This is the end wall, on the torch's side, of a steel housing over a plate cutter's carriage. A boom slides out through it, and the housing must lift straight off without removing the boom.

Datum: y from the boom's front face, z from the floor, mm.
- It closes a 1.5 mm steel hood with 2 mm inside bend radii. The hood's outer profile is (−278, 224), (−278, 384), (−78, 469), (80, 469), (115, 427), (115, 224).
- Boom with its guide rods: y 0 to 36, z 273 to 339. Its rack and stops: y −15 to 0, z 297.5 to 314.
- M4 threads in the carriage plate: z 231, y −200, −60, 95.
- A 1.5 mm steel cover stays on the carriage plate and shuts the wall's opening under the boom: y −17.3 to 39.3 up to z 269, and y −17.3 to −4 from there up to z 294.
- A heat shield stands off the outside on six M4 points: (−266, 360), (−266, 250), (−72, 455), (−85, 250), (102, 420), (102, 250).
- Radiant heat and sparks outside; electrics inside.
- 300 a year.

The wall carries little load, so it is a flat laser-cut blank of 1.5 mm DC01. It is cut to the hood's inner profile, 390 mm long and 243.5 mm high, then welded in at the corners and powder coated with the hood.

The boom's opening runs out through the lower edge, which lets the housing rise past the boom. It is stepped to stay small. Up to z 317 it is 58 mm wide, from y −18 to 40, and clears the stops by 3 mm. Above that it narrows to 44 mm, from y −4, and ends at z 344, 5 mm over the upper guide rod.

The three holes for the carriage screws are 5 mm for M4, because welding scatters their positions.

Six 5.4 mm holes take pressed-in M4 nuts for the heat shield. The shield can then be fitted and removed from outside, with no loose nuts among the electrics.

The model, in FreeCAD:

```python
"""Torch side, laid flat: x and y here are the housing's y and z, and z runs outward from the inner face."""

from math import cos, radians, sin, tan
import FreeCAD as App
import Part
from FreeCAD import Vector

PLATE_T, CHASSIS_Z = 12, 225
HOUSE_FRONT = -278
HOUSE_REAR = 115
HOUSE_Z = 224
HOUSE_BROW = 384
HOUSE_TOP = 469
SLOPE, BACK_SLOPE, BACK_RUN = 23, 50, 35
SKIN, SKIN_R = 1.5, 2
SLOPE_L = (HOUSE_TOP - HOUSE_BROW) / sin(radians(SLOPE))
HOUSE_PROFILE = [
    (HOUSE_FRONT, HOUSE_Z), (HOUSE_FRONT, HOUSE_BROW), (HOUSE_FRONT + SLOPE_L * cos(radians(SLOPE)), HOUSE_TOP),
    (HOUSE_REAR - BACK_RUN, HOUSE_TOP), (HOUSE_REAR, HOUSE_TOP - BACK_RUN * tan(radians(BACK_SLOPE))), (HOUSE_REAR, HOUSE_Z)]
HOUSE_SCREWS = [(y, CHASSIS_Z + PLATE_T / 2) for y in (-200, -60, 95)]
HOUSE_HOLE = 5  # wide, for the scatter of the welds
ARCH_Y, ARCH_W, ARCH_TOP = 11, 58, 344  # the boom's way through the sides, open below so that the housing lifts off
ARCH_STEP = 14
RACK_GAP = (294, 317)
SHIELD_SCREWS = [(-266, 360), (-266, 250), (-72, 455), (-85, 250), (102, 420), (102, 250)]
CLINCH_HOLE = {3: 4.2, 4: 5.4}


def prism(points, z, height):
    wire = Part.makePolygon([Vector(x, y, z) for x, y in points + points[:1]])
    return Part.Face(wire).extrude(Vector(0, 0, height))


def upright_edges(shape):
    middle = (shape.BoundBox.ZMin + shape.BoundBox.ZMax) / 2
    return [e for e in shape.Edges if abs(e.CenterOfMass.z - middle) < 1e-4]


def house_outline(inset, bottom):
    """The housing from the side, in y and z, inset from its outer face."""
    turns = 90 - SLOPE, SLOPE, BACK_SLOPE, 90 - BACK_SLOPE
    normals = [(-1, 0), (-sin(radians(SLOPE)), cos(radians(SLOPE))), (0, 1), (sin(radians(BACK_SLOPE)), cos(radians(BACK_SLOPE))), (1, 0)]
    corners = [tuple(c - inset * (p + q) / (1 + cos(radians(turn))) for c, p, q in zip(corner, a, b))
               for corner, turn, a, b in zip(HOUSE_PROFILE[1:], turns, normals, normals[1:])]
    return [(HOUSE_FRONT + inset, bottom), (HOUSE_REAR - inset, bottom)] + corners[::-1]


def side_blank():
    blank = prism(house_outline(SKIN, HOUSE_Z), 0, SKIN)
    blank = blank.makeFillet(SKIN_R, [e for e in upright_edges(blank) if e.CenterOfMass.y > HOUSE_Z + 1])

    left, right = ARCH_Y - ARCH_W / 2, ARCH_Y + ARCH_W / 2
    below = HOUSE_Z - 10
    arch = prism([(left, below), (right, below), (right, ARCH_TOP), (left + ARCH_STEP, ARCH_TOP),
                  (left + ARCH_STEP, RACK_GAP[1]), (left, RACK_GAP[1])], -1, SKIN + 2)
    # the inner corner of the step stays sharp
    rounded = [(left, RACK_GAP[1]), (left + ARCH_STEP, ARCH_TOP), (right, ARCH_TOP)]
    arch = arch.makeFillet(3, [e for e in upright_edges(arch)
                               if any(abs(e.CenterOfMass.x - x) < 1e-4 and abs(e.CenterOfMass.y - y) < 1e-4
                                      for x, y in rounded)])

    holes = [Part.makeCylinder(HOUSE_HOLE / 2, SKIN + 2, Vector(x, y, -1)) for x, y in HOUSE_SCREWS]
    return blank.cut([arch] + holes)


side = side_blank().cut([Part.makeCylinder(CLINCH_HOLE[4] / 2, SKIN + 2, Vector(x, y, -1)) for x, y in SHIELD_SCREWS])

result = side.removeSplitter()
Part.show(result)
```
